On our loader's coupler block, pushing a hose against its coupler must open a vent. This part carries the coupler and makes that 4 mm stroke. Positions are in mm from the block's face, at rest, plus outward.

- Housing: bore 39 from +12.5 to a floor at -9, which ends the stroke; a 24 rod seal from -11.5 to -13.7. The chamber behind -15 needs line oil.
- Piston: front face at -17.5, pilot bore 20.5, M20x1 to -30. While the coupler front is screwed in, a key must hold this part through the piston's 14 tail bore.
- Coupler front: M30x1 down to +12.5, then a sealed 27.92 spigot, clamped against this part at -2; its throat is 22.
- Locking sleeve: bore 34.3, must stop at +18.5; a wire ring inside it comes back to +24.15.

Oil at 350 bar, 100 l/min, thrusts the front outward with 21.6 kN. Hoses pull sideways with 500 N at +53. Mud and salt reach the front. Yearly need: 8,000.

This is a moving pressure vessel with a thread at each end. It is turned from 42CrMo4, because the thin floor between socket and neck is highly stressed: up to an estimated 450 MPa at its 1.2 mm root radii, still to be tested.

- **Barrel:** 38.92 mm across and 23.5 mm long, it takes the side pull together with the piston. Its shoulder at -5 meets the housing's floor after 4 mm.
- **Socket:** M30x1 ahead of a 28 mm sealing bore, so the thread stays out of the oil. Over 9.5 mm, half of it metal, shear is 21,600 / (π × 29.5 × 4.75) = 49 MPa.
- **Front:** 34 mm across, it fits inside the locking sleeve and ends at +24, just short of the wire ring.
- **Bore:** 12.3 mm, broached right through to 12 mm across flats for a key that passes the 14 mm tail. Its 126 mm² give 13 m/s at 100 l/min.
- **Balance hole:** 1.5 mm at -15, behind the rod seal throughout the stroke.

Barrel, neck and pilot are ground. Zinc covers the outside except the neck.

CAD program (CadQuery, mm):

```python
"""Slider."""

import math

import cadquery as cq

PLAY, BREAK, LEAD = 0.08, 0.3, 0.8
SLIDER_D, SLIDER_SHOULDER, SOCKET_D, SLIDER_FRONT = 39, 18.5, 34, 24
NECK_D = 24
NECK_PILOT_D = 20.5
PILOT = 3
PILOT_PLAY = 0.03
TAPER, TAPER_DROP = 1.5, 1  # length and change in diameter of the neck's lead-in for the rod seal
SLIDER_STOP = -5
PISTON_FRONT = -17.5
SEAT_D = 28
SEAT_FRONT = 9
DISC_BACK = -2
THROAT_D = 22
FUNNEL_BACK = -12
ROOT_R = 1.2  # on both sides of the slider's floor; the chamfers of housing and coupler front clear it
SOCKET_THREAD, SOCKET_RELIEF = (30, 1, SLIDER_FRONT, 12), (30.4, 12, SEAT_FRONT)
NECK_THREAD, NECK_RELIEF = (20, 1, -22, -30), (18.6, PISTON_FRONT - PILOT + BREAK, -22)
SLIDER_KEY = 12
SLIDER_BORE = 12.3
GALLERY_FRONT = -15
BALANCE_D = 1.5  # feeds the gallery

(thread, _, _, end), pilot, pilot_end = NECK_THREAD, NECK_PILOT_D - PILOT_PLAY, NECK_RELIEF[1]
slider_r, shoulder_chamfer, seat_chamfer = (SLIDER_D - PLAY) / 2, 1.2, 0.5

body = (
    cq.Workplane("XZ")
    .moveTo(SOCKET_THREAD[0] / 2, SLIDER_FRONT)
    .lineTo(SOCKET_D / 2 - BREAK, SLIDER_FRONT)
    .lineTo(SOCKET_D / 2, SLIDER_FRONT - BREAK)
    .lineTo(SOCKET_D / 2, SLIDER_SHOULDER)
    .lineTo(slider_r - shoulder_chamfer, SLIDER_SHOULDER)
    .lineTo(slider_r, SLIDER_SHOULDER - shoulder_chamfer)
    .lineTo(slider_r, SLIDER_STOP + LEAD)
    .lineTo(slider_r - LEAD, SLIDER_STOP)
    .lineTo(NECK_D / 2 + ROOT_R, SLIDER_STOP)
    .tangentArcPoint((NECK_D / 2, SLIDER_STOP - ROOT_R), relative=False)
    .lineTo(NECK_D / 2, PISTON_FRONT + TAPER)
    .lineTo((NECK_D - TAPER_DROP) / 2, PISTON_FRONT)
    .lineTo(pilot / 2, PISTON_FRONT)
    .lineTo(pilot / 2, pilot_end + BREAK)
    .lineTo(thread / 2, pilot_end)
    .lineTo(thread / 2, end + LEAD)
    .lineTo(thread / 2 - LEAD, end)
    .lineTo(SLIDER_BORE / 2, end)
    .lineTo(SLIDER_BORE / 2, FUNNEL_BACK)
    .lineTo(THROAT_D / 2, DISC_BACK)
    .lineTo(SEAT_D / 2 - ROOT_R, DISC_BACK)
    .tangentArcPoint((SEAT_D / 2, DISC_BACK + ROOT_R), relative=False)
    .lineTo(SEAT_D / 2, SEAT_FRONT - seat_chamfer)
    .lineTo(SEAT_D / 2 + seat_chamfer, SEAT_FRONT)
    .lineTo(SOCKET_THREAD[0] / 2, SEAT_FRONT)
    .close()
    .revolve(360, (0, 0, 0), (0, 1, 0))
)

d, front, back = NECK_RELIEF
neck_groove = cq.Workplane("XY", origin=(0, 0, back)).circle(d).circle(d / 2).extrude(front - back)

d, front, back = SOCKET_RELIEF
socket_groove = cq.Workplane("XY", origin=(0, 0, back)).circle(d / 2).extrude(front - back)

key_socket = (
    cq.Workplane("XY", origin=(0, 0, end))
    .polygon(6, SLIDER_KEY / math.cos(math.pi / 6))
    .extrude(DISC_BACK - end)
)

balance = cq.Workplane("XZ", origin=(0, 0, GALLERY_FRONT)).circle(BALANCE_D / 2).extrude(-NECK_D / 2)

result = body.cut(neck_groove).cut(socket_groove).cut(key_socket).cut(balance)
```
